Hoses and a manifold fill the back of a robot's chest, and a suit is pulled on over them. We need a guard that wraps the chest from behind and leaves nothing for fabric to catch on. It must come off quickly for service.

Datum: the chest's centre plane and waist axis; x sideways, y back, z up. Two upright chest plates, 8 mm thick, stand at x ±52. Their rear edges lie at y 126 and have M3 threads at z 150 and 220. Hoses 7.5 mm thick bulge out to x −100 at y 92, z 207. Higher up, two of them leave for the right arm: one has its middle at x −125, y 83, z 244, and the one that bulges passes about x −117, y 91 at z 236. When the right arm swings, a valve on it passes at x −135 near z 212. The guard should reach forward past the shoulder's line, to about y −50, and cover at least z 130 to 230.

Loads are hands and straps only. Quantity: one a year.

A single wrapped strip does the job, so the plate is cut by laser from 4 mm 5052-H32 and bent, with no tool of its own.

It seats on the chest plates at y 126, so its outer face is at y 130. The sides run at x ±130, which leaves 5 mm to the passing valve. The rear corners are cut across at 45°. That takes two easy bends in place of one square one, and still clears that bulge of the hoses by about 12 mm. Higher up, both hoses to the right arm are closer: they lean out over the plate's top edge, each with only about 1 mm to spare, and will rub there as the arm moves. Each needs a spiral sleeve from z 215 to 265 before the robot runs with this plate. In front of y −22 the ends turn in to x ±119, so that their edges don't face the arm. All six bends have a 5 mm inside radius.

The strip is 114 mm high, from z 122 to 236. Four countersunk M3 screws hold it. Their heads lie flush and leave 2.3 mm of sheet under the cone.

Square corners at the front ends would catch the suit, and so would edges as sharp as the laser leaves them. So the laser cuts those four corners to a 10 mm radius, and all the strip's edges are rounded to 1 mm, inside and outside, before it is bent.

CAD program (CadQuery, mm):

```python
"""Back plate."""

import cadquery as cq

CLEAR = {3: 3.4, 4: 4.5, 5: 5.5, 6: 6.6, 8: 9}
SUNK_HEAD = {3: (6.72, 2), 4: (8.96, 2.5), 5: (11.2, 3)}  # ISO 10642: head, key
CHEST_X, CHEST_T = 48, 8
SHEET = 4
BEND_R = 5
CORNER_R, EDGE_R = 10, 1  # rounded while the strip is flat, so that the suit doesn't catch
BACK_BAND, BACK_BAND_Z, BACK_BAND_SCREWS = [(119, -50), (130, -22), (130, 90), (90, 130)], (122, 236), (150, 220)


def both(half):
    """An outline that is symmetric about u = 0, from its one half."""
    return [*half, *((-x, y) for x, y in half[::-1] if x)]


def band(corners, low, high):
    """A strip of sheet whose outer face runs anticlockwise through corners, bent at each."""
    spots = [cq.Vector(x, y, 0) for x, y in corners]
    ins = [cq.Vector(0, 0, 1).cross(b - a).normalized() for a, b in zip(spots, spots[1:])]
    inner = [at + (a + b) * (SHEET / (1 + a.dot(b))) for at, a, b in zip(spots, ins[:1] + ins, ins + ins[-1:])]
    strip = (
        cq.Workplane("XY", origin=(0, 0, low))
        .polyline([(at.x, at.y) for at in spots + inner[::-1]])
        .close()
        .extrude(high - low)
    )
    for row, r in ((spots, BEND_R + SHEET), (inner, BEND_R)):
        for at in row[1:-1]:
            bend = cq.selectors.NearestToPointSelector((at.x, at.y, (low + high) / 2))
            strip = strip.edges(bend).fillet(r)
    return strip


plate = band(both(BACK_BAND), *BACK_BAND_Z)

# the four corners at the front ends
plate = plate.edges("not |Z").filter(lambda e: e.Center().y < -49).fillet(CORNER_R)

# from the front ends it runs on round the whole strip, outside and inside
plate = plate.edges("|Z").filter(lambda e: e.Center().y < -48).fillet(EDGE_R)

# clearance holes for countersunk screws
result = (
    plate.copyWorkplane(cq.Workplane("ZX", origin=(0, BACK_BAND[-1][1], 0)))
    .pushPoints([(z, s * (CHEST_X + CHEST_T / 2)) for s in (-1, 1) for z in BACK_BAND_SCREWS])
    .cskHole(CLEAR[3], SUNK_HEAD[3][0], 90)
)
```
